A jack lifts the nose of a survey robot off its front wheel. Its upper end needs an anchor under the deck. The jack's axis is the datum.

- A 20 mm wide cross bar runs 30 mm ahead, axis to axis. Its underside has a 6 mm slot for M5 slot nuts, and its corners are bevelled by 1 mm.
- Two posts stand under that bar, their inner faces 48 mm to each side.
- The jack's fork bolts on from below, centred on the axis. Its base is 40 x 24 mm, with two M4 threads 30 mm apart on its long centre line, which is turned 35 degrees from straight ahead toward the left.
- The jack pushes up with 750 N, and with 900 N before it stalls.
- Rain and dust; five a year.

The jack stands behind the bar, so the anchor is a short cantilever. I cut it from 6 mm 6061-T6 plate and screw it flat under the bar with two M5 screws, 60 mm apart.

The bending is greatest where the bar's flat underside begins, inside the bevel and 21 mm from the jack: 900 x 21 = 18.9 N m. There the plate is 84 mm wide, as wide as the posts sensibly allow, which gives 504 mm³ and 37.5 MPa. Behind that it tapers to 48 mm, just enough to back the turned fork.

The screws are 9 mm beyond the edge on which the plate levers, so at stall each holds 900 x 21/9/2 = 1050 N. That is the joint to check for slip and pull-out on the first machine.

All four holes are drilled in a jig, which keeps the fork's 35 degrees true.

The part in build123d (millimetres):

```python
"""Jack hanger."""

from collections import namedtuple
from math import cos, radians, sin
from build123d import *

EZ = Vector(0, 0, 1)
SIDES = (-1, 1)  # right, left
ON_BASE = (Align.CENTER, Align.CENTER, Align.MIN)
PITCH = {3: 0.5, 4: 0.7, 5: 0.8, 6: 1.0, 10: 1.0}  # M10 is fine
CLEAR = {3: 3.4, 4: 4.5, 5: 5.5, 6: 6.6}
HALF = 10
X_NOSE = 700
PLATE_T = 6
JACK_X = 670
JACK_TURN = 35
HANGER_SCREWS = 30
CLEVIS_SCREWS = 30
Drilling = namedtuple("Drilling", "at along d depth kind")  # kind: through, blind, tapped, tapped through, reamed


def holes(points, along, d, depth, kind="through"):
    return [Drilling(Vector(p), along, d, depth, kind) for p in points]


def grid(dx, dy, z=0, x=0, y=0):
    return [(x + i * dx / 2, y + j * dy / 2, z) for i in (SIDES if dx else (0,)) for j in (SIDES if dy else (0,))]


def sink(table):
    """Cuts the holes into the part that is being built; a blind thread has its core hole three pitches deeper."""
    for hole in table:
        with Locations(Plane(origin=hole.at, z_dir=hole.along)):
            Cylinder(hole.d / 2, hole.depth, align=ON_BASE, mode=Mode.SUBTRACT)
            if hole.kind == "tapped":
                Cylinder((hole.d - PITCH[hole.d]) / 2, hole.depth + 3 * PITCH[hole.d], align=ON_BASE, mode=Mode.SUBTRACT)


def outline(points, plane=Plane.XY, radius=0):
    with BuildSketch(plane) as sketch:
        with BuildLine():
            Polyline(*points, close=True)
        make_face()
        if radius:
            fillet(sketch.vertices(), radius)
    return sketch.sketch


HANGER_CLEVIS = [(s * CLEVIS_SCREWS / 2 * cos(radians(JACK_TURN)), s * CLEVIS_SCREWS / 2 * sin(radians(JACK_TURN)), 0) for s in SIDES]
HANGER_HOLES = holes(HANGER_CLEVIS, EZ, CLEAR[4], PLATE_T) + holes(grid(0, 2 * HANGER_SCREWS, x=X_NOSE - JACK_X), EZ, CLEAR[5], PLATE_T)

reach = X_NOSE - JACK_X
with BuildPart() as hanger:
    extrude(outline([(-24, -24), (reach - HALF, -42), (reach + HALF, -42), (reach + HALF, 42), (reach - HALF, 42), (-24, 24)], radius=5), PLATE_T, dir=EZ)
    sink(HANGER_HOLES)

result = hanger.part
```
